- Pushes eight disposable tips off a pipette's cones with one stroke of the thumb.
- Datum: upper faces of the seated tips; heights upward. Tip collars are 6.4 mm across, at 9 mm pitch.
- The cones' shanks pass through the part. They are 5.8 mm across down to 5.5 mm above the datum, and taper from there to 5.45 mm at 3 mm above it. While tips are loaded, cones and tips rise 1.5 mm and must not touch the part.
- Guide: the manifold's stepped end, 73.7 × 18.7 mm with corners of 7.15 mm radius, from 17.7 down to 6.3 mm above the datum.
- Travel: 7.5 mm downward.
- Drive: an arm, 22.4 mm wide and 3 mm thick, with a flat tongue 20 mm wide and 2.1 mm thick. Its inner face is 11.4 mm from the plane of the cones, and it reaches from 16.5 to 7 mm above the datum. Its outer face slopes out by 0.4 mm over the uppermost 1 mm. In its middle, slots free two sprung prongs, 1.2 mm wide and 2.2 mm apart, whose barbs catch 9 mm above the datum.
- Each tip needs about 9 N to come free; the thumb should feel no more than 40 N in all. Misuse: 100 N.
- Splashes, ethanol, 121 °C. 10,000 a year.

Eight tips released together would need over 70 N. The bar therefore frees them in pairs: its bosses end 2.0, 2.4, 2.9 and 3.4 mm above the tips, the longest in the middle. When the cones rise 1.5 mm, 0.5 mm is still left.

The holes are 6.1 mm at each boss's end, narrower than the 6.4 mm collars, and widen upward to 6.6 mm at the trough's floor, where the shanks are thicker. Straight 6.1 mm holes would leave the shanks only 0.16 mm a side there, while the bar at rest can shift 0.21 mm on its guide. The widening holes leave about 0.3 mm a side at the tightest place, the ends of the shortest bosses.

The bar is a trough, 77.4 × 22.4 mm, with 1.5 mm walls. The deep sides make it stiff between the arm and the end tips. They also slide on the manifold's end with 0.35 mm of play a side at the rim, which the draft narrows to 0.21 mm at the guide's lower end when the bar is at rest. They still overlap it by 3.9 mm at full travel.

A socket on one side takes the arm's tongue. The prongs snap behind a 2 mm web, which also ties the socket's roof. So the bar goes on without screws.

It is moulded in glass-filled PP for stiffness in steam. Trough, holes and socket all lie along the mould's pull.

The model, in CadQuery:

```python
"""Stripper bar.

x runs downward, and the brief's datum, the upper faces of the seated tips, lies at x = 217.5.
The cones stand in a row along y, in the plane z = 0; the arm is on the +z side.
"""

import math

import cadquery as cq

CHANNELS, PITCH = 8, 9  # pitch 9 of a 96-well plate
ROW = [(k - (CHANNELS - 1) / 2) * PITCH for k in range(CHANNELS)]
DRAFT = 0.7
PLAY = 0.2
SHELL_END = 199.8
SHELL_T = 22.4
SHELL_R = 9
BAR_W, BAR_END, BAR_WALL, BOSS_D, BOSS_ENDS = 77.4, 213.6, 1.5, 8, (215.5, 215.1, 214.6, 214.1)
STRIP_HOLE = 6.1  # narrower than the tips' collars; the longest bosses end 2 above the tips, and 0.5 when the cones have risen
FLOOR_HOLE = 6.6  # the holes widen toward the trough's floor, to clear the cones' thicker shanks
ARM_END = 201
ARM_W = 22.4
ARM_T = 3
ARM_Z = SHELL_T / 2 + PLAY
TONGUE_W = 20
TONGUE_T = 2.1
TONGUE_ROOT = (1, 0.4)
WEB_W = 2
CATCH_L = 7.5


def spin_x(start, start_d, end, end_d, y):
    """A cone about an axis along x, from its end stations and diameters."""
    outline = [(start, 0), (start, start_d / 2), (end, end_d / 2), (end, 0)]
    return cq.Workplane("XY").polyline(outline).close().revolve(360, (0, 0, 0), (1, 0, 0)).translate((0, y, 0))


def slab(station, width, height, depth, r, end_r, z=0):
    """Extrudes a rounded rectangle along x with draft, and rounds the edges of its far end."""
    profile = cq.Sketch().rect(width, height).vertices().fillet(r)
    return (
        cq.Workplane("YZ", origin=(station, 0, z))
        .placeSketch(profile)
        .extrude(depth, taper=DRAFT)
        .faces(">X")
        .edges()
        .fillet(end_r)
    )


def passage(station, y, z, width, height, depth, flare=0.55):
    """A rectangular passage along x that widens away from its station."""
    growth = 2 * abs(depth) * math.tan(math.radians(flare))
    return (
        cq.Workplane("YZ", origin=(station, y, z))
        .rect(width, height)
        .workplane(offset=depth)
        .rect(width + growth, height + growth)
        .loft(ruled=True, combine=False)
    )


catch = ARM_END + CATCH_L - PLAY

bar = slab(SHELL_END, BAR_W, SHELL_T, BAR_END - SHELL_END, SHELL_R, 1.6)
socket = slab(
    ARM_END, ARM_W + 1, ARM_T + 3.4, BAR_END - ARM_END - 1.6, 1.5, 0.8, z=ARM_Z + (ARM_T + 0.4 - 3) / 2
)
bar = bar.union(socket)

boss_ends = [BOSS_ENDS[int(abs(k - (CHANNELS - 1) / 2))] for k in range(CHANNELS)]
for y, boss_end in zip(ROW, boss_ends):
    bar = bar.union(spin_x(BAR_END - 1, BOSS_D + 0.4, boss_end, BOSS_D - 0.4, y))

room = slab(
    SHELL_END,
    BAR_W - 2 * BAR_WALL,
    SHELL_T - 2 * BAR_WALL,
    BAR_END - SHELL_END - BAR_WALL,
    SHELL_R - BAR_WALL,
    0.8,
)
bar = bar.cut(room)

for y, boss_end in zip(ROW, boss_ends):
    bar = bar.cut(spin_x(BAR_END - BAR_WALL, FLOOR_HOLE, boss_end, STRIP_HOLE, y))

height, (root, rise) = (ARM_Z - 0.05, ARM_Z + TONGUE_T + 0.05), TONGUE_ROOT
passage_z, passage_t = sum(height) / 2, height[1] - height[0]
passage_w = TONGUE_W + PLAY
for side in (1, -1):  # passages for the arm's tongue; the web between them ties their roof
    bar = bar.cut(
        passage(
            catch,
            side * (passage_w + WEB_W) / 4,
            passage_z,
            (passage_w - WEB_W) / 2,
            passage_t,
            ARM_END - catch,
        )
    )
bar = bar.cut(passage(catch, 0, passage_z, passage_w, passage_t, BAR_END - catch))

root_relief = (
    cq.Workplane("XZ")
    .polyline([(ARM_END, height[1]), (ARM_END + root, height[1]), (ARM_END, height[1] + rise)])
    .close()
    .extrude(passage_w / 2, both=True)
)
result = bar.cut(root_relief)
```
